- Carries a satellite receiver with a built-in compass on top of a drone, and gives its antenna a conducting surface underneath.
- Datum: the receiver's vertical axis.
- Receiver above: 60 mm across, 48 g, three M3 threads in its base on a 40 mm circle, one of them on the y axis.
- Posts below: four M3 standoffs at (±39, ±15).
- The antenna needs flat metal reaching at least 15 mm beyond the receiver all round.
- The compass allows no magnetic material.
- Room: 140 mm across under a dome; a flight controller lies 5 mm below.
- Outdoors but covered; steady vibration from the rotors. 30 a year.

The antenna asks for at least 90 mm of flat metal, and the dome allows 140. A plain disc of 100 mm gives 20 mm beyond the receiver all round.

Aluminium conducts and doesn't disturb the compass; steel sheet would. 5052 also resists damp without a coating, and bare metal keeps the surface conducting.

The load is only 48 g, on four posts that stand outside the receiver's edge, so 0.8 mm is thick enough. The disc weighs π/4 x 100² x 0.8 x 0.00268 = 17 g. It stays flat: a bent edge would add a step and bring nothing.

The seven holes are all 3.4 mm, clear for M3. The receiver's three screws come from below. Their heads need less than 2 mm of the 5 mm over the flight controller.

One laser cut makes the whole part, with no tooling.

CAD program (build123d, mm):

```python
"""Ground plate."""

import math
from build123d import *

M3_CLEAR = 3.4
GROUND_T = 0.8
MAST_AT = (39, 15)
GROUND_D = 100
GNSS_PCD = 40
BASE = (Align.CENTER, Align.CENTER, Align.MIN)
CORNERS = ((1, 1), (-1, 1), (-1, -1), (1, -1))


def polar(radius, angle):
    return radius * math.cos(math.radians(angle)), radius * math.sin(math.radians(angle))


def four(x, y):
    return [(i * x, j * y) for i, j in CORNERS]


GNSS_SCREWS = [polar(GNSS_PCD / 2, a) for a in (90, 210, 330)]

with BuildPart() as plate:
    Cylinder(GROUND_D / 2, GROUND_T, align=BASE)
    with Locations(*four(*MAST_AT), *GNSS_SCREWS):
        Hole(M3_CLEAR / 2)

result = plate.part
```
